- A two-wheeled toy robot drags its tail over hard floors, and this part is what touches the ground there. Two per robot, 200,000 a year.
- Datum: the outer face of the robot's floor, 4.4 mm above the ground.
- Mates with a hole through a boss of the floor: 4.4 mm across at the outer face, narrowing to 3.8 mm in a 0.3 mm lead-in, and 3.7 mm at the boss's inner end, 5.5 mm up. The space beyond the boss is open.
- Slides at up to 0.4 m/s in any direction. Normal load 0.3 N; 15 N when a child leans on the robot.
- Dust and grit indoors. It must not fall out when the robot is picked up or dropped, and it goes in by hand without tools.

Sliding is the whole job, so I choose acetal: it slides easily, wears slowly and is springy enough to hold itself in. The foot is a 3.6 mm pin with a full round end, which rides over joints in the floor whichever way the robot turns. A 5.4 mm collar takes the load up into the floor's face.

Above the collar the pin is split into two prongs by a 1.2 mm slot. Their barbs snap over the inner end of the boss with 0.15 mm to spare. The barbs' corners, 1.2 mm off the middle, meet the hole first, so each tip bends in by 0.38 mm over 5.65 mm. A prong's round outer side lies 0.66 mm from its neutral axis; that is 3 x 0.66 x 0.38 / 5.65² = 2.4% strain, which acetal stands once.

The prongs are flattened to 2.4 mm. The mould parts along the pin's axis and draws the way the slot runs through, so barbs and slot need no slides.

CAD program (FreeCAD, mm):

```python
"""Skid."""

import math

import FreeCAD as App
import Part
from FreeCAD import Vector

WALL = 1.5
GAP = 0.15  # between the boss's inner end and the barbs
FLOOR_Z = 4.4
SKID_D = 3.6
SKID_COLLAR_D = 5.4
SKID_BOSS_H = 5.5
PRONG_W, PRONG_SLOT, PRONG_BARB, PRONG_TIP = 2.4, 1.2, 0.35, 1.4


def slab(x=(-99, 99), y=(-99, 99), z=(-99, 199)):
    """All that lies between the given planes."""
    (x0, x1), (y0, y1), (z0, z1) = sorted(x), sorted(y), sorted(z)
    return Part.makeBox(x1 - x0, y1 - y0, z1 - z0, Vector(x0, y0, z0))


def turned(edges):
    """The solid that a closed profile sweeps around the Z axis."""
    face = Part.Face(Part.Wire(edges))
    return face.revolve(Vector(0, 0, 0), Vector(0, 0, 1), 360)


r, hook = SKID_D / 2, SKID_BOSS_H + GAP

# they snap over the end of the base's boss
# the profile stands on the YZ plane, so that the seam falls in the slot
points = [(0, 0), (r, 0), (r, hook), (r + PRONG_BARB, hook), (r + PRONG_BARB, hook + 0.3), (r - 0.2, hook + PRONG_TIP), (0, hook + PRONG_TIP), (0, 0)]
prongs = turned(Part.makePolygon([Vector(0, y, z) for y, z in points]).Edges)
prongs = prongs.common(slab(y=(-PRONG_W / 2, PRONG_W / 2)))
prongs = prongs.cut(slab(x=(-PRONG_SLOT / 2, PRONG_SLOT / 2)))

c = r * math.sqrt(0.5)
arc = Part.Arc(Vector(0, 0, -FLOOR_Z), Vector(0, c, r - FLOOR_Z - c), Vector(0, r, r - FLOOR_Z))
points = [(r, r - FLOOR_Z), (r, -WALL), (SKID_COLLAR_D / 2, -0.5), (SKID_COLLAR_D / 2 - 0.05, 0), (0, 0), (0, -FLOOR_Z)]
skid = turned([arc.toShape()] + Part.makePolygon([Vector(0, y, z) for y, z in points]).Edges)

result = skid.fuse(prongs).removeSplitter()
Part.show(result)
```
